A wearable frame rests on the wearer's upper back through a flat metal plate. This part is the cushion between them; 20 are needed a year.

Heights are from a cross line on the plate, widths are full widths about its middle.
- The plate is 168 mm wide from +104 to +58, 116 mm from +52 to −36, 86 mm at −53 and 66 mm from −92 down. It bends toward the wearer at −126.5. Two windows pierce it on the middle line: one 80 mm wide from +95 to +73, one 56 mm wide from +54 to −20.
- Eight flush M4 screws lie at heights ±22, in pairs 42 and 52 mm either side of the middle. A hex key must reach them with the cushion in place.
- A separate cushion below the bend stands 23 mm proud of the plate's bent end. The wearer should feel no large step.
- The plate can press on the back with 390 N.
- No metal edge may touch the wearer.

The cushion has to spread 390 N and hide the plate's edges. It is foam, cut from 20 mm sheet with a steel-rule die, which costs little enough for 20 pieces a year.

The outline follows the plate, 2 mm inside its side edges and 2 mm short of the bend. The pad therefore covers both shoulders and the waist of the plate without hanging over. All corners have a 6 mm radius, except at the mouths of the four key notches, which are square. The area is about 23,800 mm², of which the plate's windows leave 5,800 mm² without backing. On the other 18,000 mm², 390 N, spread evenly, makes roughly 22 kPa.

At 20 mm thick it comes within 3 mm of the lower cushion's height.

Four notches, 15 mm wide, run in from the side edges at ±22 mm. Each has a round end centred 47 mm from the middle, between two screws 10 mm apart, so both screw axes fall inside it and one notch serves two keys. Eight separate holes would leave thin webs that tear. Four closed 15 mm holes would each leave a web of only 1.5 mm to the pad's side edge, and that would tear too.

The model, in build123d:

```python
"""Back pad."""

from build123d import *

CHEEK_X = 47
CHEEK_H = 54
CHEEK_POST = 10
BACK_OUTLINE = [(84, 104, 4), (84, 58, 4), (58, 52, 6), (58, -36, 8), (43, -53, 8), (33, -92, 20)]
TONGUE_Z = -126.5
TONGUE_W = 66
BACK_PAD_T = 20
BACK_PAD_NOTCH = 15
SIDES = (1, -1)  # right, left


def grid(w, h, x=0, y=0):
    return [(x + i * w / 2, y + j * h / 2) for i in SIDES for j in SIDES]


def rounded(corners):
    """A polygon of (x, y, corner radius)."""
    with BuildSketch() as sketch:
        Polygon(*[c[:2] for c in corners], align=None)
        if sketch.faces()[0].normal_at().Z < 0:
            Polygon(*[c[:2] for c in corners[::-1]], align=None, mode=Mode.REPLACE)
        for x, y, r in corners:
            if r:
                fillet(sketch.vertices().sort_by_distance((x, y, 0))[0], r)
    return sketch.sketch


def symmetric(half):
    """The corners of a right half, from the top down, and their mirror images."""
    return [*half, *[(-x, y, r) for x, y, r in half[::-1]]]


with BuildPart() as part:
    extrude(rounded(symmetric([(x - 2, y, 6) for x, y, _ in [*BACK_OUTLINE, (TONGUE_W / 2, TONGUE_Z + 2, 0)]])), BACK_PAD_T)
    with BuildSketch(), Locations(*grid(2 * CHEEK_X + BACK_PAD_NOTCH, CHEEK_H - CHEEK_POST)):  # for the keys, open to the side edges
        SlotCenterToCenter(BACK_PAD_NOTCH, BACK_PAD_NOTCH)
    extrude(amount=BACK_PAD_T, mode=Mode.SUBTRACT)

result = part.part
```
